Cover for the magnet unit of a gauge head. Heights are from the unit's lower edge.

- Unit: steel tube 46 mm outside, 42 inside, 30 tall, with two magnets bonded inside, each 24 mm wide. It must lift off together with the cover, and be held down in use.
- The unit surrounds a steel body with two flats 18.4 mm apart that end at 32.5. The cover must not turn when the nut is tightened.
- Ring nut: 27 mm head whose underside stops at 38.0, with a 22 mm sleeve below it.
- Nothing below -3.5, where a clamp sits; at most 60 mm across.
- 0 to 80 °C, handled daily.
- 2,000 a year at low cost, so a simple tool.

Low cost and a simple tool point to one PA6 moulding from a straight-pull mould, with 1 degree of draft outside and walls of 2.1 to 2.4 mm. It is 51.7 mm across.

Three ramped lugs, each 20 degrees long, snap 0.55 mm under the tube. PA6 is tough enough for them to strip off the core without slides.

The central boss rises to 38.2 mm. The nut stops at 38.0, so it bends the 2 mm deck by 0.2 mm. Twelve ribs under the deck pass that spring force to the tube and magnets. They are 1.1 mm thick, about half the wall, to limit sink marks.

Four keys hang 8 mm below the ceiling, beside the magnets. Their ends stand 0.3 mm or less from the body's flats and stop the cap turning. The hole for the nut's sleeve is 22.5 mm.

CAD program (build123d, mm):

```python
"""Cap. Its ribs press magnets and yoke down; its lugs keep the yoke in it when it is lifted off.
Four keys flank the magnets and bear on the body's flats, so that it cannot turn under the nut.
Heights count from the cap's lower edge, 2 mm below the unit's; only MAGNET_Z and CAP_Z count from the body's foot."""

from math import radians, tan
from build123d import *

EDGE, CORNER_R = 0.3, 0.5  # broken edges and small rounds
MAGNET_Z = 18.5
FLATS = 18.4
YOKE_D = 46
MAGNET_W = 24
MAGNET_H = 30
MAGNET_PLAY = 0.3
POLE_Y = FLATS / 2 + MAGNET_PLAY
CAP_Z, CAP_D, CAP_H, CAP_R, DRAFT = 16.5, 51.7, 38, 2, 1
RIM_D, RIM_W, RIM_TOP, DECK_Z = 46, 1, 39, 37.5
BOSS_D, BOSS_TOP = 27, 40.2
CAP_WALL, CAP_BORE, CORE_DRAFT, CAP_HOLE = 2, 46.9, 0.5, 22.5
LUGS, LUG_D, LUG_ARC, LUG_LAND, LUG_LEAD = 3, 44.9, 20, 0.2, 30  # they snap under the yoke
RIBS, RIB_T, RIB_D = 12, 1.1, 39
KEY_W, KEY_H, KEY_SPAN = 5.5, 8, MAGNET_W + 1


def half_section(*corners):
    """A face on one side of the z axis; a third number rounds that corner."""
    with BuildSketch(Plane.XZ) as section:
        Polygon(*[corner[:2] for corner in corners], align=None)
        for r, z, radius in (corner for corner in corners if len(corner) == 3):
            fillet(section.vertices().sort_by_distance((r, z, 0))[0], radius)
    return section.sketch


lean, core_lean = tan(radians(DRAFT)), tan(radians(CORE_DRAFT))
bore, lug, rim, boss = CAP_BORE / 2, LUG_D / 2, RIM_D / 2, BOSS_D / 2
yoke_z, ceiling, boss_h = MAGNET_Z - CAP_Z, DECK_Z - CAP_WALL, BOSS_TOP - DECK_Z
crest_z = yoke_z - (YOKE_D - LUG_D) / 2
lead_h = crest_z - LUG_LAND
with BuildPart() as cap:
    revolve(half_section(
        (bore, 0), (CAP_D / 2, 0), (CAP_D / 2 - CAP_H * lean, CAP_H, CAP_R),
        (rim, CAP_H), (rim, RIM_TOP, EDGE), (rim - RIM_W, RIM_TOP, EDGE), (rim - RIM_W, DECK_Z, EDGE),
        (boss + boss_h * lean, DECK_Z, EDGE), (boss, BOSS_TOP, EDGE), (CAP_HOLE / 2, BOSS_TOP),
        (CAP_HOLE / 2 + (BOSS_TOP - ceiling) * lean, ceiling, CAP_WALL), (bore - ceiling * core_lean, ceiling, CORNER_R)), Axis.Z)
    barb = half_section((lug + lead_h * tan(radians(LUG_LEAD)), 0), (bore + EDGE, 0),
                        (bore + EDGE, crest_z + bore + EDGE - lug), (lug, crest_z), (lug, lead_h))
    for index in range(LUGS):
        revolve(barb.rotate(Axis.Z, index * 360 / LUGS), Axis.Z, LUG_ARC)
    with BuildSketch(Plane.XY.offset(yoke_z + MAGNET_H)):
        with PolarLocations(RIB_D / 2, RIBS):
            Rectangle((CAP_BORE - RIB_D) / 2, RIB_T, align=(Align.MIN, Align.CENTER))
    extrude(amount=ceiling + EDGE - yoke_z - MAGNET_H, taper=-DRAFT)
    with BuildSketch(Plane.XY.offset(ceiling - KEY_H)):
        with GridLocations(KEY_SPAN + RIB_T, 2 * POLE_Y + KEY_W, 2, 2):
            Rectangle(RIB_T, KEY_W)
    extrude(amount=KEY_H + EDGE, taper=-DRAFT)

result = cap.part
```
